Each of the robot's four arm belts is tightened by a roller on its smooth back. One roller design serves all of them; at 300 robots that makes 1,200 a year.

It runs on a ball bearing 15 x 28 x 7 of stainless steel, whose underside is the datum. The outer ring must stay tight in the roller, by 0.01 mm, from room temperature to 80 °C. The belt is 9 wide and runs from −1 to 8. It has steel cords, which should be bent as gently as the room allows.

The free space is Ø62 round the bearing's axis, from −3 up to 9.5.

At rest a strand pulls 80 N, and a forearm's belt bends by 52° at the roller: 2 x 80 x sin 26° = 70 N. In a hard start a link's strand reaches 23 N m / 0.0398 m = 578 N at a bend of 35°, which gives about 345 N. The rollers ride on the moving arms, in vacuum.

Keeping a 0.01 press fit at 80 °C settles the material. Aluminium would outgrow the bearing's ring by about 13e-6 x 28 x 60 = 0.022 mm and come loose. Stainless 430 grows nearly as the bearing does. The roller is turned, and its seat ground true to the rim.

Ø60 almost fills the Ø62 that is free, and so bends the cords as little as possible. The rim runs from −2 to 9, which gives the belt 1 mm to wander on each side and clears the space above by 0.5.

Steel at this size is heavy for a moving arm. An annular pocket, Ø33 to Ø55 and 9 deep, takes out 13.7 cm³, or 105 g. It leaves hub and rim 2.5 thick, joined by a 2 mm web. The pocket is open below, so it traps no gas.

A shoulder with a Ø24 opening stops the bearing by its outer ring only. A small groove beside it lets the grinding wheel run out.

The part in CadQuery (millimetres):

```python
"""Idler roller. Pressed over its bearing, whose underside lies at z = 0; of a steel that keeps the fit when hot, and hollow between hub and rim."""

import cadquery as cq

PRESS = 0.01  # how tight the bearing's outer ring sits in the roller: M5
LEAD_IN, EDGE = 0.5, 0.3  # chamfers of seats and spigots; of short or thin ones, and of edges that a hand meets
SHORT_RELIEF, RELIEF_D = 1, 0.6  # groove at a ground shoulder: wide at a short seat, and off the diameter
BORE, OUTSIDE, WIDTH = 15, 28, 7  # bearing 6902
ROLLER_D, ROLLER_LIP, ROLLER_WALL = 60, 2, 2.5  # a back idler for steel cords, wider than its bearing by the lip at each side

seat, top = OUTSIDE - PRESS, WIDTH + ROLLER_LIP
shoulder = OUTSIDE - round((OUTSIDE - BORE) * 0.28)  # touches the outer ring only

# Rim and lip, then the bearing seat from below
body = (
    cq.Workplane("XY", origin=(0, 0, -ROLLER_LIP))
    .circle(ROLLER_D / 2)
    .circle(shoulder / 2)
    .extrude(top + ROLLER_LIP)
    .faces(">Z").edges().chamfer(EDGE)
    .faces("<Z").workplane().hole(seat, WIDTH + ROLLER_LIP)
)
body = body.faces("<Z").edges(cq.selectors.RadiusNthSelector(0)).chamfer(LEAD_IN)
body = body.faces("<Z").edges(cq.selectors.RadiusNthSelector(-1)).chamfer(EDGE)

# Hollow between hub and rim
hollow = (
    cq.Workplane("XY", origin=(0, 0, -ROLLER_LIP))
    .circle(ROLLER_D / 2 - ROLLER_WALL)
    .circle(OUTSIDE / 2 + ROLLER_WALL)
    .extrude(WIDTH + ROLLER_LIP)
)

# Groove in which the grinding wheel runs out, downward from the shoulder
relief = (
    cq.Workplane("XY", origin=(0, 0, WIDTH - SHORT_RELIEF))
    .circle((seat + RELIEF_D) / 2)
    .extrude(SHORT_RELIEF)
)

result = body.cut(hollow).cut(relief)
```
